- One of two upright walls of a hollow robot arm that stands out level from a lift carriage. Datum: outer face of the root flange, underside of the arm.
- Root end: welded square to that flange, which is 270 x 224 mm.
- Far end: welded to a round elbow housing, 190 across and 136 high, its axis 887 from the flange. A sheet lid closes the housing's top.
- Between the two walls lie a lower and an upper deck, each 158 wide and 6 thick, welded along their edges.
- At the root the whole arm sees 5.2 kN·m of bending, and 2.3 kN·m of twist when the next link stands across.
- Two an arm, so 240 a year; painted, indoor use.

Twist calls for a closed box, and a box of flat plates needs only straight cuts. Each wall is a plain rectangle, 834 x 133 x 6 mm, laser-cut from S235 for welding. Left and right are the same piece.

The height is nearly all that the housing offers; the last 3 mm keep the upper deck below the lid. With both decks the section is 170 x 133 with 6 mm walls, or 150,000 mm³. Bending is then 5.2 million / 150,000 = 35 MPa. Twist adds 2.3 million / (2 x 164 x 127 x 6) = 9 MPa of shear.

The length follows from the round housing. The wall's inner face, 79 mm off the arm's middle, meets the 95 mm radius 53 mm before the elbow's axis. Cut square there, the end touches with its inner edge, and a groove about 10 mm wide opens outward for the weld.

CAD program (OpenSCAD, mm):

```openscad
// First link side, drawn lying flat: x = 0 at the root flange, with the elbow toward -x; y is the height from the arm's underside.

$fn = 96;

LINK_1 = 1180;
COLUMN_W = 350;
HALF = COLUMN_W / 2;
PAD_T = 15;
BLOCK_H = 55;
CARRIAGE_T = 24;
CARRIAGE_BACK = -HALF - PAD_T - BLOCK_H;
CARRIAGE_FACE = CARRIAGE_BACK - CARRIAGE_T;
HUB_D = 190;
LINK_W = 170;
WALL = 6;
DECK_W = LINK_W - 2 * WALL;
HUB_MEET = sqrt(pow(HUB_D, 2) - pow(DECK_W, 2)) / 2;
LINK_1_H = 133;
ROOT_T = 24;
ROOT_X = CARRIAGE_FACE - ROOT_T;
LINK_1_L = LINK_1 + ROOT_X;

start = HUB_MEET - LINK_1_L;
end = 0;
height = LINK_1_H;

module side() {
    translate([start, 0, 0])
        cube([end - start, height, WALL]);
}

side();
```
